We need a lid for the open side of a robot's upper arm; each arm has two, so 6,000 a year. The rim it closes lies in one plane. Its outline is a radius of 86 mm round the shoulder axis and 66 mm round the elbow axis, 455 mm away. Straight flanks run back from the elbow to x = 226, and hollow arcs of 1,200 mm radius join them to the shoulder. M4 threads wait in the rim at (402, ±57.5), (265, ±57.5), (124, ±62) and (-44.45, ±63.48), measured from the shoulder.

A soft seal lies on the rim and must end up exactly 1 mm thick, however hard the screws are pulled. Inside, leads and their clamps need 8 mm of height above the rim. Outside there are coolant, chips and the odd knock against a machine door, and no screw head may stand out.

A knock and a sealed rim both ask for a stiff shell, so I cast it in A356 by gravity in a permanent mould, with walls of about 6 mm, and mill only the sealing face and the screw seats.

Under each screw a pad 8 mm across stands 1 mm proud of the lid's sealing face. The pads meet the arm metal to metal, so they set the seal's thickness and the screw force does not.

The eight M4 × 12 button-head screws (ISO 7380) sit in wells 19.6 mm wide. Their seats are 6 mm above the arm's rim, which leaves 6 mm of thread engaged, and their heads lie below the roof and inside the outline. The outer edges of cap heads, which are 4 mm high, would rise about 1 mm past the bevel; the button heads are 2.2 mm high and stay about 1 mm below it. Each well opens outward through the bevel; toward the inside at least 4 mm of metal closes it.

The lid rises to 19 mm above the rim, with bevelled edges that shed coolant and slide off an obstacle. Its roof is 6 mm thick, so 13 mm stays free in the middle for the leads.

CAD program (build123d, mm):

```python
"""Arm cover. x and z are measured from the shoulder axis; the arm's rim lies at y = 110, and the lid rises from it toward +y."""

import math
from collections import namedtuple
from functools import cache
from build123d import *

UPPER_ARM = 455
STOCK, SPOT_STOCK = 2.5, 1  # on the machined faces of castings, and on their spot faces
DRAFT, MOULD_DRAFT, SHUT_OFF = (math.tan(math.radians(angle)) for angle in (1.5, 1, 3))  # of castings, of mouldings, and where steel shuts on steel
GASKET_GAP = 1
PAD_D = 8
PITCH = {2.5: 0.45, 3: 0.5, 4: 0.7, 5: 0.8, 6: 1, 8: 1.25, 10: 1.5, 16: 1.5}
CLEARANCE = {2.5: 2.9, 3: 3.4, 4: 4.5, 5: 5.5, 6: 6.6, 8: 9}
CAP_HEAD = {2.5: 4.5, 3: 5.5, 4: 7, 5: 8.5, 6: 10, 8: 13}
HEX_KEY = {2.5: 2, 3: 2.5, 4: 3, 5: 4, 6: 5, 8: 6}


def spot(way, at, level):
    u, v = at
    return Vector(*{"x": (level, u, v), "y": (u, level, v), "z": (u, v, level)}[way[-1]])


def sense(way):
    return -1 if way[0] == "-" else 1


def facing(way, level, at=(0, 0)):
    """The plane at that level whose normal points the given way."""
    return Plane(spot(way, at, level), x_dir=spot(way, (1, 0), 0), z_dir=spot(way, (0, 0), sense(way)))


def across(axis, level):
    """The sketch plane at that level along an axis."""
    return {"x": Plane.YZ.offset(level), "y": Plane.XZ.offset(-level), "z": Plane.XY.offset(level)}[axis]


def polar(radius, angle, centre=(0, 0)):
    return centre[0] + radius * math.cos(math.radians(angle)), centre[1] + radius * math.sin(math.radians(angle))


def circle_of(pcd, count, start=0, centre=(0, 0)):
    return [polar(pcd / 2, start + 360 * k / count, centre) for k in range(count)]


def rod(axis, d, start, end, at=(0, 0)):
    return Solid.make_cylinder(d / 2, abs(end - start), facing("+" + axis, min(start, end), at))


def block(xs, ys, zs):
    return Solid.make_box(*(abs(b - a) for a, b in (xs, ys, zs)), Plane((min(xs), min(ys), min(zs))))


def chamfered(profile):
    """A list of (diameter, level); a third number breaks that corner."""
    points = []
    for k, (d, level, *size) in enumerate(profile):
        if not size:
            points.append((d, level))
            continue
        for other in (profile[k - 1], profile[(k + 1) % len(profile)]):
            share = size[0] / math.hypot((other[0] - d) / 2, other[1] - level)
            points.append((d + (other[0] - d) * share, level + (other[1] - level) * share))
    return points


def turned(axis, profile, at=(0, 0)):
    """A solid of revolution from its closed profile of (diameter, level)."""
    wire = Wire.make_polygon([spot(axis, (at[0] + d / 2, at[1]), level) for d, level in chamfered(profile)])
    return Solid.revolve(Face(wire), 360, Axis(spot(axis, at, 0), spot(axis, (0, 0), 1)))


def hub(axis, steps, at=(0, 0)):
    """A full solid of revolution from its outline of (diameter, level)."""
    return turned(axis, [(0, steps[0][1]), *steps, (0, steps[-1][1])], at)


def boss(axis, d, root, top, at=(0, 0)):
    """A cast boss, d across at its top."""
    return hub(axis, [(d + 3 * DRAFT * abs(top - root), root), (d, top)], at)


def outline(points, radius=0):
    """A closed wire through corners, which a radius (or a corner's third number) rounds."""
    edges, ends = [], []
    for k, (u, v, *own) in enumerate(points):
        here, r = Vector(u, v), own[0] if own else radius
        back, on = ((Vector(*points[j % len(points)][:2]) - here).normalized() for j in (k - 1, k + 1))
        half = math.radians(back.get_angle(on)) / 2
        ends.append((here + back * r / math.tan(half), here + on * r / math.tan(half)))
        edges.append(r and Edge.make_three_point_arc(ends[-1][0], here + (back + on).normalized() * r * (1 / math.sin(half) - 1), ends[-1][1]))
    lines = [Edge.make_line(a[1], b[0]) for a, b in zip(ends, ends[1:] + ends[:1])]
    return Wire([edge for pair in zip(edges, lines) for edge in pair if edge])


def prism(axis, wire, start, end):
    return Solid.extrude(Face(across(axis, start) * wire), spot(axis, (0, 0), end - start))


def stacked(axis, levels):
    """A ruled loft through (level, wire): a drafted or bevelled body."""
    return Solid.make_loft([across(axis, level) * wire for level, wire in levels], ruled=True)


def tapped_hole(way, level, at, d, engaged):
    """A blind thread entered from that side: tapped two pitches past the screw, drilled two more."""
    down, pitch = -sense(way), PITCH[d]
    thread, core = level + down * (engaged + 2 * pitch), level + down * (engaged + 4 * pitch)
    drill = round(d - pitch + 0.001, 1)
    return hub(way[-1], [(d, level), (d, thread), (drill, thread), (drill, core)], at)


class Screws(namedtuple("Screws", "way seat at d length grip head", defaults=["ISO4762"])):
    """A screwed joint: the side that the screws come from, the level under their heads, their places, size and clamped length."""

    @property
    def size(self):
        return f"{self.head} M{self.d:g}x{self.length:g}"

    @property
    def joint_face(self):
        return self.seat - sense(self.way) * self.grip

    def holes(self):
        return [rod(self.way[-1], CLEARANCE[self.d], self.seat + sense(self.way) * 0.5, self.joint_face - sense(self.way) * 0.5, at) for at in self.at]

    def counterbores(self, depth, d=None):
        return [rod(self.way[-1], d or CAP_HEAD[self.d] + 1, self.seat, self.seat + sense(self.way) * depth, at) for at in self.at]

    def countersinks(self):
        return [hub(self.way[-1], [(2.24 * self.d, self.seat), (self.d, self.seat - sense(self.way) * 0.62 * self.d)], at) for at in self.at]

    def threads(self, through=None):
        if through:
            return [rod(self.way[-1], self.d, self.joint_face, self.joint_face - sense(self.way) * through, at) for at in self.at]
        return [tapped_hole(self.way, self.joint_face, at, self.d, self.length - self.grip) for at in self.at]

    def listed(self, depth):
        """The threads of a bought part that takes these screws."""
        return [thread(False, self.d, spot(self.way, at, self.joint_face), spot(self.way, at, self.joint_face - sense(self.way) * depth)) for at in self.at]

    def placed(self, *frames):
        screw = make_screw(self.head, self.d, self.length)
        return [frame * facing(self.way, self.seat, at).location * screw for frame in frames for at in self.at]


def thread(male, d, start, end, pitch=None):
    return {"male": male, "d": d, "pitch": pitch or PITCH[d], "from": [round(c, 3) for c in start], "to": [round(c, 3) for c in end]}


def cut(*groups):
    """Takes solids, or lists of them, away from the part being built."""
    for group in groups:
        add(group, mode=Mode.SUBTRACT)


def hexagon(flats):
    return outline(circle_of(flats / math.cos(math.radians(30)), 6))


@cache
def make_screw(head, d, length):
    tip = [(d, -length + 0.6 * PITCH[d]), (d - 1.2 * PITCH[d], -length)]
    top, key, steps = {
        "ISO4762": (d, HEX_KEY[d], [(CAP_HEAD[d] - 0.2 * d, d), (CAP_HEAD[d], 0.9 * d), (CAP_HEAD[d], 0), (d, 0)]),
        "ISO7380": (0.55 * d, 0.63 * d, [(0.9 * d, 0.55 * d), (1.5 * d, 0.35 * d), (1.9 * d, 0.08 * d), (1.9 * d, 0), (d, 0)]),
        "ISO10642": (0, 0.62 * d, [(2.24 * d, 0), (d, -0.62 * d)]),
        "ISO4026": (0, 0.5 * d, [(d, 0)]),
    }[head]
    with BuildPart() as screw:
        add(hub("z", steps + tip))
        cut(prism("z", hexagon(key), top - 0.45 * d, top))
    return screw.part


SHOULDER_R, ELBOW_R, WAIST_R = 86, 66, 1200
CHEEK_OUT = 110
CHEEK_WALL = 6
COVER_FACE, COVER_TOP, COVER_BEVEL, COVER_WALL, COVER_INSET = CHEEK_OUT + GASKET_GAP, 129, 15, 6, 8.5
COVER_WELL = 19.6
COVER_SCREWS = Screws("+y", 116, [(s, side * z) for s, z in ((UPPER_ARM - 53, 57.5), (265, 57.5), (124, 62), polar(SHOULDER_R - COVER_INSET, 125)) for side in (1, -1)], 4, 12, 116 - CHEEK_OUT, "ISO7380")  # button heads stay below the bevel


def cheek_outline(inset):
    big, small = SHOULDER_R - inset, ELBOW_R - inset
    knee = math.sqrt((SHOULDER_R + WAIST_R) ** 2 - (ELBOW_R + WAIST_R) ** 2)
    lean = math.degrees(math.atan2(knee, ELBOW_R + WAIST_R))
    flare = [polar(big, 90 - lean), polar(WAIST_R + inset, 270 - lean / 2, (knee, ELBOW_R + WAIST_R)), (knee, small)]
    under = [(s, -z) for s, z in flare[::-1]]
    return Wire([Edge.make_three_point_arc(*flare), Edge.make_line((knee, small), (UPPER_ARM, small)),
                 Edge.make_three_point_arc((UPPER_ARM, small), (UPPER_ARM + small, 0), (UPPER_ARM, -small)), Edge.make_line((UPPER_ARM, -small), under[0]),
                 Edge.make_three_point_arc(*under), Edge.make_three_point_arc(under[-1], (-big, 0), flare[0])])


@cache
def arm_cover_outer():
    with BuildPart() as outer:
        add(stacked("y", [(y, cheek_outline(inset)) for y, inset in ((COVER_FACE - STOCK, -0.2), (114.5, 0), (COVER_TOP - 2.5, COVER_BEVEL), (COVER_TOP, 36))]))
        cut([boss("y", COVER_WELL, COVER_TOP, COVER_SCREWS.seat + SPOT_STOCK, at) for at in COVER_SCREWS.at])
    return outer.part


@cache
def arm_cover_room():
    low = COVER_FACE - STOCK
    with BuildPart() as room:
        add(stacked("y", [(y, cheek_outline(inset)) for y, inset in ((low, CHEEK_WALL - 0.5), (113, CHEEK_WALL), (COVER_TOP - 2.5 - COVER_WALL, COVER_BEVEL + 2), (COVER_TOP - COVER_WALL, 38))]))
        cut([boss("y", COVER_WELL + 8, COVER_TOP, low - 2, at) for at in COVER_SCREWS.at])
    return room.part


with BuildPart() as cover:
    add(arm_cover_outer())
    cut(arm_cover_room(), block((-120, 560), (100, COVER_FACE), (-100, 100)))
    add([rod("y", PAD_D, CHEEK_OUT, COVER_FACE, at) for at in COVER_SCREWS.at])
    cut(COVER_SCREWS.holes(), COVER_SCREWS.counterbores(SPOT_STOCK + 1, COVER_WELL))

result = cover.part
```
